Behind the pierced brass face of a pendant, a field of bright, silvery metal should show through the opening at the right rim, between y = −1 and 16. The piece also fills the 0.5 mm between the face and three clinch nuts, 6.3 mm across, at (10.5, 11.1), (0.9, −8.5) and (16, 20.6), in mm from the centre of the face. Spigots come through the face and reach 0.4 mm into the piece: 3.45 mm in diameter at the first two, 2.95 mm at the third. The face has a radius of 27.5 mm, with an ear of 3 mm radius round the third point. A 6 mm rivet head at (14.6, −12.6) occupies the same layer. A thumb's 50 N can pass through the clamped stack at any nut. It is worn near sweating skin; the yearly need is 200.

Its thickness is settled by the gap: 0.5 mm. I use 304 stainless sheet, which stays bright in sweat, cut by laser and tumbled.

The outer edge follows the face's 27.5 mm radius and its 3 mm ear, so steel fills the opening right out to the rim without showing beyond it. The lower right edge stops at y = −8, which leaves 1.6 mm to the rivet head. From there the sheet runs inward to take in the nut at (0.9, −8.5), with a narrow tongue beside it that passes the rivet head by 0.8 mm.

The holes are 3.7 mm on the 3.45 mm spigots and 3.2 mm on the 2.95 mm one. That play lets all three spigots enter, while they still locate the piece. It needs no threads, since it is only clamped. Over a nut's face 50 N is at most about 50 / 20 mm² = 2.5 MPa.

The model, in CadQuery:

```python
"""Rear sector."""

import math

import cadquery as cq

SECTOR_T = 0.5
BORE_D = 3.5
SECTOR_PLAY = 0.2
PILLAR_SEAT_D = 3
GREAT_AT = (0.9, -8.5)
COARSE_AT = (10.5, 11.1)
LEVER_AT = (16, 20.6)
PLATE_R = 27.5
RIM_BLEND = 1.5
LEVER_EAR_R = 3
SECTOR = [(12, 27, 0), (6.5, 12, 4), (8.5, 0, 4), (-2.3, -5.5, 3), (-2.3, -11.7, 3), (4.1, -11.7, 3), (4.1, -6.5, 0.6), (5.7, -6.5, 0.6),
          (7.9, -15.5, 0.6), (9.5, -15.5, 0.6), (12.3, -8, 2), (30, -8, 0), (30, 27, 0)]


def rounded(corners):
    """A polygon plate with a radius of its own at each corner."""
    plate = cq.Workplane("XY").polyline([corner[:2] for corner in corners]).close().extrude(SECTOR_T)
    for x, y, radius in corners:
        if radius:
            corner = cq.selectors.NearestToPointSelector((x, y, SECTOR_T / 2))
            plate = plate.edges("|Z").edges(corner).fillet(radius)
    return plate


def disc(radius):
    """A disc with its seam on -x, clear of the rim that is kept."""
    return cq.Workplane("XY").circle(radius).extrude(SECTOR_T).rotate((0, 0, 0), (0, 0, 1), 180)


def on_rim(edge):
    """The corners where the sides and the lever ear meet the rim."""
    at = edge.Center()
    return abs(math.hypot(at.x, at.y) - PLATE_R) < 1e-3


sector = (
    rounded(SECTOR)
    .intersect(disc(PLATE_R))
    .union(disc(LEVER_EAR_R).translate((*LEVER_AT, 0)))
)
sector = sector.edges("|Z").filter(on_rim).fillet(RIM_BLEND)
sector = (
    sector.faces(">Z").workplane(origin=(0, 0, 0))
    .pushPoints([COARSE_AT, GREAT_AT])
    .hole(BORE_D + SECTOR_PLAY)
    .faces(">Z").workplane(origin=(0, 0, 0))
    .pushPoints([LEVER_AT])
    .hole(PILLAR_SEAT_D + SECTOR_PLAY)
)

result = sector
```
